- Four of these carry a small indoor toy aircraft of 25 g on tables and floors: 400,000 a year.
- Each goes on a round peg, 2.1 mm across and 3.0 mm long, that points down from a flat underside about 6 mm across. The peg's root has a 0.3 mm radius.
- A battery box between the feet hangs 3.6 mm below that underside. It must clear the table by at least 1 mm.
- Worst standing load: the whole craft on one foot, 0.25 N.
- It must not slide, scratch or come off in rough landings, and goes on by hand without tools.

Grip without scratches asks for rubber, and rubber can also hold itself on the peg. The 1.85 mm bore stretches by 14 % over the 2.1 mm peg, so there is no glue or clip.

The foot is 4.8 mm high, which holds the battery box 1.2 mm off the table. Its bore is 3.2 mm deep: the peg ends 0.2 mm short of the bottom, so the top face seats against the underside, and 1.6 mm of rubber remains below. The bore's mouth flares to clear the radius at the peg's root.

The outside tapers from 4.8 mm at the top to 2.9 mm, with a 0.7 mm rounded edge on the ground. That taper lets it leave a simple pressed mould that parts at the top face.

The model, in FreeCAD:

```python
"""Foot. It stands on the table at z = 0; the underside that carries the peg is at z = CUP_BOTTOM."""

import FreeCAD as App
import Part
from FreeCAD import Vector

CUP_BOTTOM = 4.8
PEG_D, PEG_L, PEG_ROOT = 2.1, 3, 0.3  # carries a foot
FOOT_D, FOOT_TIP, FOOT_EDGE = 4.8, 2.9, 0.7
FOOT_BORE = 1.85


def foot_socket():
    """The foot is stretched over its peg."""
    bore, floor = FOOT_BORE / 2, CUP_BOTTOM - PEG_L - 0.2
    hole = Part.makeCone(bore - 0.02, bore, CUP_BOTTOM - 0.5 - floor, Vector(0, 0, floor))
    mouth = Part.makeCone(bore, PEG_D / 2 + PEG_ROOT, 0.5, Vector(0, 0, CUP_BOTTOM - 0.5))
    return hole.fuse(mouth)


foot = Part.makeCone(FOOT_TIP / 2, FOOT_D / 2, CUP_BOTTOM)
foot = foot.makeFillet(FOOT_EDGE, [e for e in foot.Edges if e.CenterOfMass.z < 0.01])
foot = foot.cut(foot_socket())

result = foot
Part.show(result)
```
